A robotic mower charges by driving its nose against two upright contact plates. Each plate meets one of these contacts; 16,000 a year are needed.

Datum: the seat in the bumper's wall, outward positive, mm.

- The plastic wall runs from -3.5 to 0 with a 5.3 hole. Outside it a boss with an 8.2 bore reaches to 4.
- The contact must stand about 20 clear of the boss.
- Behind the wall it needs room for two thin M5 nuts, 2.5 high each, with a 0.6 ring terminal between them.
- Current 2.5 A at 29.4 V.
- If docking goes wrong, one contact may take the mower's whole push of 180 N, straight inward.
- Always outdoors, often wet, wiped by the plate at each docking.

The contact carries current, wears at its tip and takes a straight push. Brass C360 conducts well and turns quickly from bar; nickel plating keeps the tip from tarnishing in the wet.

The outer part is 8 mm in diameter and 24 mm long: 4 mm lie in the boss, which steadies it, and 20 mm stand clear. The end is rounded by 1 mm so that it slides on the plate without scoring.

The step down to the M5 stud forms the shoulder. It bears on 28 mm² of plastic, so 180 N gives 6.4 MPa, and the nuts take none of the push.

The stud is 12 mm long. Wall, two nuts and terminal use 9.1 mm, which leaves nearly 3 mm showing. The first nut clamps the pin and the second clamps the terminal, so the electrical joint does not depend on the plastic.

The part in build123d (millimetres):

```python
"""Charging pin. The shoulder is z = 0; an M5 stud points to -z."""

from build123d import *

PIN_D = 8
PIN_TIP_X = 388
PIN_SEAT_X = 364
PIN_STUD = 12

with BuildPart() as pin:
    with BuildSketch(Plane.XZ):
        Polygon((0, -PIN_STUD), (2, -PIN_STUD), (2.5, 0.5 - PIN_STUD), (2.5, 0), (PIN_D / 2, 0), (PIN_D / 2, PIN_TIP_X - PIN_SEAT_X), (0, PIN_TIP_X - PIN_SEAT_X), align=None)
    revolve(axis=Axis.Z)
    fillet(pin.edges().group_by(Axis.Z)[-1], 1)

result = pin.part
```
